Please design the one-piece guard round the four propellers of an indoor quadcopter. Measure from the rotor centre, with z = 0 at the frame's top face.

The propellers are 40 mm across, 36.5 mm out on ±x and ±y, and turn at about z = 4. On the diagonals the frame offers flat pads at z = 0, ending 30.8 mm out, each with a 1.5 mm hole at 28.6 mm. On each arm line a leg's stay, 2 mm thick, comes up from below. Above z = 1 it spans 58.7 to 60.25 mm from the centre and ends at z = 4.5. A 0.4 mm barb on its inner side has its square back at z = 2.1. The guard must click onto the stays and come off again.

Stay within 140 mm overall. A wall pushes inwards with 20 N on a tip, or 10 N beside each of two neighbouring propellers. Weight matters more than anything else. We build 300 a year.

Weight decides the form: a 1 mm band, 6 mm high, open towards the centre, thickened only where it is held. It clears the blades by 0.8 mm at its lower edge and flares by 0.6 mm upwards.

At 300 a year a mould is hard to pay for, so the guard is powder printed in PA12. It lies on its upper rim: layers run round the lobes, and every hollow opens upwards for the powder to leave.

The four junctions are 0.8 mm shells with a foot, a rib and a 2.8 mm boss, drilled for a 1.2 mm screw from below. In each tip the stay backs onto the outer wall. The inner wall carries a 0.9 mm high ledge for the barb and is free to spring; prising it away releases the stay.

Under 20 N I estimate that a tip moves in 1.1 mm, so the band can touch the blades. A thicker band would lessen that at the cost of mass.

The model, in CadQuery:

```python
"""Guard. z = 0 is the band's lower edge, 1 mm above the frame's top face."""

from math import acos, cos, degrees, radians, sin
import cadquery as cq

MOTOR_DIAGONAL = 73
PROPELLER_D = 40
ARM = MOTOR_DIAGONAL / 2
ARMS, JUNCTIONS = (0, 90, 180, 270), (45, 135, 225, 315)
DECK_Z = 25
LEAD_IN = 0.3
WALL = 0.8
LEDGE_H = 0.9
SNAP_PLAY = 0.2
PILOT_D, PILOT_DEPTH = 1, 4.6
GUARD_SCREW_AT = 28.6  # in the middle of each of the guard's junctions
LEG_T = 2
PRONG_W = 1.5
STAY_AT = 59.5
STAY_DEPTH = 3.5
BEARING_PLAY = 0.05  # of a prong at the face that takes a bump
STAY_LEDGE_AT = STAY_AT - PRONG_W / 2 - BEARING_PLAY
GUARD_Z, GUARD_H = 26, 6
GUARD_R = PROPELLER_D / 2 + 0.8
GUARD_WALL, GUARD_FLARE, GUARD_EDGE_R = 1, 0.6, 0.3
TIP_AT, TIP_R = 61.1, 12
NOSE_AT, WAIST_AT = (28.4, 29.4), 41.8
FOOT_AT, FOOT_D, FOOT_WALL = 28.2, (8, 9.8), 1
JUNCTION_CORE_D, TIP_CORE_W, CORE_BOSS_D = 16, 14, 2.8
TIP_SOCKET_AT = 59.1


def polar(radius, angle):
    return cq.Vector(radius * cos(radians(angle)), radius * sin(radians(angle)), 0)


def socket(width, thickness, depth):
    """An opening for a prong that goes in along +z, with its lead-in."""
    lead_in = (
        cq.Workplane()
        .rect(width + 2 * LEAD_IN, thickness + 2 * LEAD_IN)
        .workplane(offset=LEAD_IN)
        .rect(width, thickness)
        .loft(ruled=True)
    )
    room = cq.Workplane(origin=(0, 0, LEAD_IN)).rect(width, thickness).extrude(depth - LEAD_IN)
    return lead_in.union(room)


def guard_outline(height, inside, inset=0):
    """The guard's outer or inner outline at a height, or one that is inset into its wall. Between two lobes lies a waist outside and a nose inside."""
    share = height / GUARD_H
    flare = share * GUARD_FLARE + (inset if inside else -inset)
    motor, radius = cq.Vector(ARM, 0, 0), GUARD_R + flare + (0 if inside else GUARD_WALL)
    blend_at = NOSE_AT[0] + share * (NOSE_AT[1] - NOSE_AT[0]) if inside else WAIST_AT
    reach = polar(blend_at, 45) - motor
    touch = motor + reach.normalized() * radius
    arc = cq.Edge.makeThreePointArc
    top = cq.Vector(ARM, radius, 0)
    if inside:
        half = [arc(cq.Vector(ARM + radius, 0, 0), top, touch)]
    else:
        angle = degrees(acos((GUARD_R + GUARD_WALL - TIP_R) / (TIP_AT - TIP_R - ARM)))
        tip = cq.Vector(TIP_AT - TIP_R, 0, 0)
        tip_end = tip + polar(TIP_R + flare, angle)
        flank_end = motor + polar(radius, angle)
        half = [
            arc(cq.Vector(TIP_AT + flare, 0, 0), tip + polar(TIP_R + flare, angle / 2), tip_end),
            cq.Edge.makeLine(tip_end, flank_end),
            arc(flank_end, top, touch),
        ]
    quarter = half + [edge.mirror(cq.Vector(1, -1, 0)) for edge in half]
    quarter.append(
        arc(touch, polar(blend_at - reach.Length + radius, 45), cq.Vector(touch.y, touch.x, 0))
    )
    edges = [
        edge.rotate(cq.Vector(0, 0, 0), cq.Vector(0, 0, 1), angle)
        for angle in ARMS
        for edge in quarter
    ]
    outline = cq.Face.makeFromWires(cq.Wire.combine(edges, 1e-6)[0]).clean()
    return outline.translate(cq.Vector(0, 0, height))


def guard_core(limit):
    """The room between the guard's walls, within a limit. It is open at the bottom."""
    sections = []
    for height in (0, GUARD_H - WALL):
        section = (
            cq.Face.makeFromWires(limit.val())
            .translate(cq.Vector(0, 0, height))
            .intersect(guard_outline(height, inside=False, inset=WALL))
            .cut(guard_outline(height, inside=True, inset=WALL))
            .clean()
        )
        sections.append(section.Faces()[0].outerWire())
    return cq.Workplane(obj=cq.Solid.makeLoft(sections, True))


def foot(angle, wall=0):
    """The cone of a junction's foot, or the room within its wall."""
    return cq.Solid.makeCone(
        *[d / 2 - wall for d in FOOT_D],
        foot_h,
        polar(FOOT_AT, angle) - cq.Vector(0, 0, foot_h),
        cq.Vector(0, 0, 1),
    )


def junction_core():
    """It leaves a screw boss, and a rib from the nose to the waist."""
    screw_at = polar(GUARD_SCREW_AT, JUNCTIONS[0])
    limit = cq.Workplane(origin=screw_at.toTuple()).circle(JUNCTION_CORE_D / 2)
    plane = cq.Plane(
        origin=(screw_at.x, screw_at.y, -foot_h), xDir=screw_at.toTuple(), normal=(0, 0, 1)
    )
    boss = cq.Workplane(plane).circle(CORE_BOSS_D / 2).extrude(foot_h + GUARD_H)
    rib = cq.Workplane(plane).rect(JUNCTION_CORE_D, WALL).extrude(foot_h + GUARD_H)
    return guard_core(limit).union(foot(JUNCTIONS[0], FOOT_WALL)).cut(boss.union(rib))


def tip_core():
    """It leaves a socket for the stay on the outer wall. The inner wall is free to spring, and carries the ledge for the stay's barb; prised away, it lets go."""
    socket_t = LEG_T + SNAP_PLAY
    limit = cq.Workplane(origin=(STAY_AT, 0, 0)).rect(TIP_R, TIP_CORE_W)
    block = cq.Workplane(origin=(TIP_SOCKET_AT, 0, 0)).box(
        TIP_R, socket_t + 2 * WALL, GUARD_H, centered=(False, True, False)
    )
    ledge = cq.Workplane(origin=(STAY_LEDGE_AT - PRONG_W, 0, 0)).box(
        PRONG_W, LEG_T, LEDGE_H, centered=(False, True, False)
    )
    opening = socket(PRONG_W + 2 * BEARING_PLAY, socket_t, STAY_DEPTH)
    return guard_core(limit).cut(block).cut(ledge).union(opening.translate((STAY_AT, 0, 0)))


foot_h = GUARD_Z - DECK_Z

# Flared band round four 40 mm propellers
outer, inner = [
    cq.Solid.makeLoft([guard_outline(height, inside).outerWire() for height in (0, GUARD_H)], True)
    for inside in (False, True)
]
guard = cq.Workplane(obj=outer).cut(inner).faces(">Z").edges().fillet(GUARD_EDGE_R)

# Each junction stands on the frame with a foot
for angle in JUNCTIONS:
    guard = guard.union(foot(angle))

# Junctions and tips are hollow shells
for core in (junction_core(), tip_core()):
    for angle in ARMS:
        guard = guard.cut(core.rotate((0, 0, 0), (0, 0, 1), angle))
pilots = (
    cq.Workplane(origin=(0, 0, -foot_h))
    .polarArray(GUARD_SCREW_AT, JUNCTIONS[0], 360, 4)
    .circle(PILOT_D / 2)
    .extrude(PILOT_DEPTH)
)

result = guard.cut(pilots)
```
